The head of an outdoor solar tracker must turn by hand on top of its post and then stay put. Design the piece that joins them. The post is an aluminium tube, 38 mm outside and 34 mm inside, with a slot centred 15 mm below its top end; an M5 x 8 screw comes through the slot from outside and locks the joint. On top sits a 2 mm steel yoke with a flat floor 47 mm wide, permanently joined to this piece. Two 8 mm cable holes in that floor, 10 mm either side of the axis, must open into the tube. The joint sees about 3 N m of overturning and 5 N m of twist. Yearly need: 3,000.

The piece is round throughout, so I turn it from thick-walled S235 tube, which also welds readily to the steel yoke. A 38 mm collar, 4 mm high, rests on the post's end and leaves about 4.6 mm of flat floor on each side for the weld.

The spigot is 33.6 mm across, 0.4 mm under the tube's bore, so it still turns after powder coating. It is 30 mm long, which spreads 3 N m into side forces of roughly 100 N.

The M5 thread sits 15 mm down. There the bore is only 22 mm, which leaves 5.8 mm of wall for thread, and the screw's tip ends flush with the bore. Above it the bore opens to 28 mm for 12 mm, because the cable holes reach out to a radius of 14 mm. A 1 mm chamfer leads the spigot in.

CAD program (CadQuery, mm):

```python
"""Swivel plug. z = 0 is the shoulder that rests on the tube."""

import cadquery as cq

TUBE_D = 38
TUBE_TOP = 199
SWIVEL_Z = 184
PLUG_D = 33.6
PLUG_BORE = 22  # leaves the swivel screw a full thread
PLUG_MOUTH = 28  # under the cable ways
PLUG_MOUTH_L = 12
PLUG_L = 30
PLUG_COLLAR = 4
PLUG_CHAMFER = 1

plug = (
    cq.Workplane("XY")
    .circle(TUBE_D / 2)
    .extrude(PLUG_COLLAR)
    .faces("<Z")
    .workplane()
    .circle(PLUG_D / 2)
    .extrude(PLUG_L)
    .faces("<Z")
    .edges()
    .chamfer(PLUG_CHAMFER)
    .faces(">Z")
    .workplane()
    .cboreHole(PLUG_BORE, PLUG_MOUTH, PLUG_MOUTH_L)
)
screw = (
    cq.Workplane("XZ")
    .center(0, SWIVEL_Z - TUBE_TOP)
    .circle(5 / 2)  # M5
    .extrude(TUBE_D)
)

result = plug.cut(screw)
```
